- Two of these per robot, 6,000 a year, hold a touch screen's steel mounting plate to the robot's column. They also set its tilt, which should be true within half a degree.
- Datum: middle of the plate's window, in the plane of the plate's rear face. x sideways, u up along the plate, b square back from it, in mm. The plate leans back 21 degrees.
- Plate: edges at x ±68. It has a window at x ±21, u ±50, and screw heads at x ±25, u ±75. The screen lies flat on its front.
- Column: M4 threads in its outer sides, in nuts whose faces stand at x ±43.8. On each side they lie at u −39.0, b 129.1 and at u 68.5, b 88.2.
- Load: a guest's push of 50 N on the screen. Indoors, dry.

A plate and a column side that stand square to each other call for an angle. I cut it from 2 mm mild steel and bend it once. Its foot is welded to the plate, and its web is screwed to the column. The push runs along the web, where a flat sheet is stiff.

The web's two holes are 4.5 mm for M4 screws. That play of 0.5 mm over their 115 mm spacing lets the screen tilt by 0.25 degrees, half of what is allowed.

One pattern serves both sides, with both feet pointing the same way. That fixes the foot's width. With its bend it reaches 24 mm from the web's face: on one side it ends 0.2 mm inside the plate's edge, on the other 0.8 mm short of the window. It is 100 mm long and so stays clear of the screw heads.

The web slants upward from the foot to reach the upper hole. It is powder coated after welding.

CAD program (CadQuery, mm):

```python
"""Chest stay. An angle: its foot is welded to the chest plate's back, its web screwed to the column's side. Both stays point the same way.
The origin lies on the plate's rear face, at the web's face away from the foot: the brief's x 43.8 on one side, -45.8 on the other.
X points along the foot, Y down the plate (y = -u), and Z back from it (z = b)."""

import math
import cadquery as cq

M4_CLEAR = 4.5
SCREEN_LOW = (-134, 987)
SCREEN_HIGH = (-75, 1142)


def on_screen(t):
    return tuple(a + (b - a) * t for a, b in zip(SCREEN_LOW, SCREEN_HIGH))


ELBOW, ARM_TOE, ARM_TILT = (248, -38, 887), 6, 16


def arm_plane(side):
    toe, tilt = math.radians(ARM_TOE), math.radians(ARM_TILT)
    return cq.Plane(
        (side * ELBOW[0], *ELBOW[1:]),
        (math.sin(toe), side * math.cos(toe), 0),
        (side * math.cos(tilt) * math.cos(toe), -math.cos(tilt) * math.sin(toe), math.sin(tilt)),
    )


SCREEN = cq.Plane(
    (0, *on_screen(0.5)),
    (1, 0, 0),
    (0, SCREEN_LOW[1] - SCREEN_HIGH[1], SCREEN_HIGH[0] - SCREEN_LOW[0]),
)
DISPLAY_BACK = 18
ARM_LEAN = 20
ARM_FOOT = -8
STUB_ALONG = 260
ROOT_JOINT = -112
THICK = 5
THIN = 2
UPPER_CORE = cq.Location((ARM_FOOT, 0, 0), (0, 0, -ARM_LEAN))
STUB = (UPPER_CORE * cq.Location((0, STUB_ALONG, 0))).toTuple()[0]
RIVET_NUT_HEAD = 0.8
TUBE = 30
COLUMN_X = 28
BEAM_Y, BEAM_Z = (
    round(v) for v in arm_plane(1).toWorldCoords((STUB[0], STUB[1], ROOT_JOINT - THICK)).toTuple()[1:]
)
COLUMN_Y = BEAM_Y - TUBE - 2 * THICK
STAY_X = COLUMN_X + TUBE / 2 + RIVET_NUT_HEAD
STAY_WIDE = 100
STAY_SCREWS = [(STAY_X, COLUMN_Y, z) for z in (975, 1090)]


def stay_plane(x):
    return cq.Plane(SCREEN.toWorldCoords((x, 0, -DISPLAY_BACK - THIN)), (1, 0, 0), SCREEN.zDir * -1)


def on_web(screw, back=0, up=0):
    p = stay_plane(STAY_X).toLocalCoords(cq.Vector(*screw) + cq.Vector(0, back, up))
    return p.y, p.z - 2 * THIN


(low, high), half = STAY_SCREWS, STAY_WIDE / 2
bend = 2 * THIN
diagonal = math.sqrt(0.5)

# foot and bend
foot = (
    cq.Workplane("XZ")
    .moveTo(bend + 20, 0)
    .lineTo(bend, 0)
    .threePointArc((bend - 2 * THIN * diagonal, bend - 2 * THIN * diagonal), (0, bend))
    .lineTo(THIN, bend)
    .threePointArc((bend - THIN * diagonal, bend - THIN * diagonal), (bend, THIN))
    .lineTo(bend + 20, THIN)
    .close()
    .extrude(half, both=True)
    .edges("|Z and >X")
    .fillet(5)
)

# web, with its screw holes
web = (
    cq.Workplane("YZ", origin=(THIN, 0, bend))
    .polyline([(half, 0), (half, 14), on_web(low, 9, -12), on_web(high, 9, 10), (-half, 14), (-half, 0)])
    .close()
    .extrude(-THIN)
    .edges("|X and (not <Z)")
    .fillet(7)
)
screw_holes = (
    cq.Workplane("YZ", origin=(THIN, 0, bend))
    .pushPoints([on_web(low), on_web(high)])
    .circle(M4_CLEAR / 2)
    .extrude(-THIN)
)

result = foot.union(web.cut(screw_holes))
```
